- Job: the turning part of a small hand valve that shuts off one finger's air, +150 to −85 kPa. The wearer should see at a glance whether it is open.
- Datum: the port axis, where it crosses the turning axis.
- Liner: greased rubber, 1.2 mm thick, with 3 mm ports, in a seat 7.2 mm across that widens upward by 0.5° a side. It wants a squeeze of about a fifth, and then grows to 7.4 mm long.
- Body: 10 mm across; seat floor 3.8 mm below datum, with a 5.6 mm hole for the stem, foot at 5 mm below, top at 7 mm above. Two opposite quarter pockets, 2.5 mm deep in the top, limit the turn of lugs 2.4 mm wide to 90°, from in line with the ports to square across them.
- Retaining clip: 1.5 mm thick, 4 mm bore, under the foot.
- Turning effort: about 0.03 N·m, estimated.
- Handle: 26 mm long at most, as other valves stand close by.
- Needed: 150,000 a year.

Acetal slides well on greased rubber and moulds accurately. The squeeze sets the stem: 7.2 less two walls of 0.95 mm leaves 5.3 mm at the port, with the seat's own taper. A collar 3.8 mm above the port mirrors the seat's floor, so the swollen liner is trapped with 0.1 mm to spare at each end.

A 2.5 mm cross hole carries the air. The 24 mm handle lies along it, so a handle in line with the tube means open. At 0.03 N·m each wing needs little more than 1 N. Two lugs under the hub run in the quarter pockets as stops.

Below the foot a 4 mm groove takes the clip, and chamfers ease the plug into the rubber. The hub is cored from above to even out the walls; the core stops 1.25 mm short of the air hole. The mould parts under the handle, which keeps the seam off the sealing taper. Groove and air hole are undercuts: two slides that meet below the rubber form the groove with the chamfer above it, and a side pin forms the hole.

CAD program (build123d, mm):

```python
"""Valve plug."""

import math
from build123d import *

AIR_D = 2.5
BARREL_TOP = 7
BARREL_FOOT = 5
SEAT_D, STEM_D, SEAT_TAPER = 7.2, 5.3, 0.5  # at the port
COLLAR_AT = 3.8  # the seat's floor lies this far below the ports and the plug's collar as far above: they trap the grown liner within 0.1
HUB_D, HUB_TOP, HUB_DISH_D, HUB_DISH, HUB_CORE_D = 10, 13, 5.5, 3, 3
HANDLE_L, HANDLE_W, HANDLE_H = 24, 3.2, 3.6
LUG_W, LUG_H = 2.4, 2.5  # two quarter-turn stops
GROOVE_D = 4
CLIP_T = 1.5
TAIL_L = 1.3
VALVE_PLAY, PLUG_LEAD = 0.2, 0.6  # on each running face; chamfers that ease the plug into the liner
GROOVE_TOP = -BARREL_FOOT - VALVE_PLAY / 2
GROOVE_FOOT = GROOVE_TOP - CLIP_T - VALVE_PLAY
ON_BASE = (Align.CENTER, Align.CENTER, Align.MIN)


def tan(angle):
    return math.tan(math.radians(angle))


def turned(profile, axis=Axis.X):
    """A body of revolution from (place along the axis, diameter) pairs."""
    with BuildPart(mode=Mode.PRIVATE) as body:
        with BuildSketch(Plane.XZ):
            points = [(profile[0][0], 0), *((at, d / 2) for at, d in profile), (profile[-1][0], 0)]
            with BuildLine():
                Polyline(*(points if axis == Axis.X else [p[::-1] for p in points]), close=True)
            make_face()
        revolve(axis=axis)
    return body.part


def tapered(d, *heights):
    """Profile points of the valve's taper, whose diameter at the port is d."""
    return [(z, d + 2 * z * tan(SEAT_TAPER)) for z in heights]


def hub_coring():
    return turned([(AIR_D, HUB_CORE_D), (HUB_TOP - HUB_DISH, HUB_CORE_D + 0.4), (HUB_TOP - HUB_DISH, HUB_DISH_D - 0.3), (HUB_TOP, HUB_DISH_D)], Axis.Z)


bored = True

tail, under, wings = GROOVE_FOOT - TAIL_L, BARREL_TOP + VALVE_PLAY, HUB_TOP - HANDLE_H
with BuildPart() as plug:
    add(turned([*tapered(STEM_D - 1, tail), *tapered(STEM_D, tail + PLUG_LEAD, GROOVE_FOOT), (GROOVE_FOOT, GROOVE_D), (GROOVE_TOP, GROOVE_D), *tapered(STEM_D - 0.6, GROOVE_TOP),
                *tapered(STEM_D, GROOVE_TOP + PLUG_LEAD, COLLAR_AT), *tapered(SEAT_D - 2 * VALVE_PLAY, COLLAR_AT, under), (under, HUB_D - 0.1), (wings, HUB_D),
                (HUB_TOP - 0.5, HUB_D - 0.2), (HUB_TOP, HUB_D - 1.2)], Axis.Z))
    with BuildSketch(Plane.XY.offset(wings)):
        SlotOverall(HANDLE_L, HANDLE_W)
    extrude(amount=HANDLE_H - 0.6, taper=2)
    with Locations((0, 0, under - LUG_H)):
        Box(HUB_D - 0.6, LUG_W, LUG_H, align=ON_BASE)  # stop lugs
    add(hub_coring(), mode=Mode.SUBTRACT)
    if bored:
        Cylinder(AIR_D / 2, HUB_D, rotation=(0, 90, 0), mode=Mode.SUBTRACT)

result = plug.part
```
